The front bearing of a metronome's pendulum shaft also carries each click into the case. Design that bearing; we need 60,000 a year.

Distances run forward from the rear face of the brass bridge that holds it. The bridge is 1.5 mm thick and tapped M3 × 0.5. A thin lock nut, at most 1.8 mm thick, sits on its front face. The shaft ends in a 1.2 mm pivot with a 60° cone and a 0.1 mm tip radius, the tip lying at 1.26 mm. The rod's hub comes to 0.7 mm behind the datum, and the case guard is 4.9 mm in front of it.

End float of the shaft must be set to 0.1 mm at assembly, from the front. The tooth thrust is only 0.02 N, in light blows, but a finger on the rod can load the pivot with about 50 N sideways. Friction must be as low as possible. Indoor use, one drop of oil.

Making the bearing itself the adjusting screw saves a piece: at 0.5 mm pitch, a fifth of a turn from snug gives the 0.1 mm float. It is M3 and 4.4 mm long, enough to pass bridge and nut and leave a 0.5 × 0.8 mm screwdriver slot in the open.

The cup is a 90° cone, wider than the pivot's 60°, so only the small tip rubs. The cone's mouth is straight, 1.5 mm across and 0.7 deep. It leaves 0.15 mm round the pivot, and its wall backs the pivot up if a hard push forces it that far.

The cup is too small to grind, so it is coined as the blank is cold headed in 16MnCr5, then case hardened and tumbled bright. The thread is left soft, so that it doesn't turn brittle. Whether 50 N marks the shaft's tip has to be tested.

The model, in FreeCAD:

```python
"""Sound button. The front pivot's hard cup, which takes each blow of the escapement. It is a screw that sets the shaft's end float.
Z runs forward from the button's rear end, which stands 0.1 mm behind the rear face of the bridge."""

import FreeCAD as App
import Part
from FreeCAD import Vector

CUP_D = 1.5
CUP_MOUTH = 0.7
BUTTON_D = 3
BUTTON_L = 4.4
BUTTON_SLOT = (0.5, 0.8)

# a cone of 90 degrees, behind a mouth that takes knocks
mouth = Part.makeCylinder(CUP_D / 2, CUP_MOUTH)
cone = Part.makeCone(CUP_D / 2, 0, CUP_D / 2, Vector(0, 0, CUP_MOUTH))

width, depth = BUTTON_SLOT
button = Part.makeCylinder(BUTTON_D / 2, BUTTON_L).cut(mouth).cut(cone)
slot = Part.makeBox(2 * BUTTON_D, width, depth, Vector(-BUTTON_D, -width / 2, BUTTON_L - depth))

result = button.cut(slot)
Part.show(result)
```
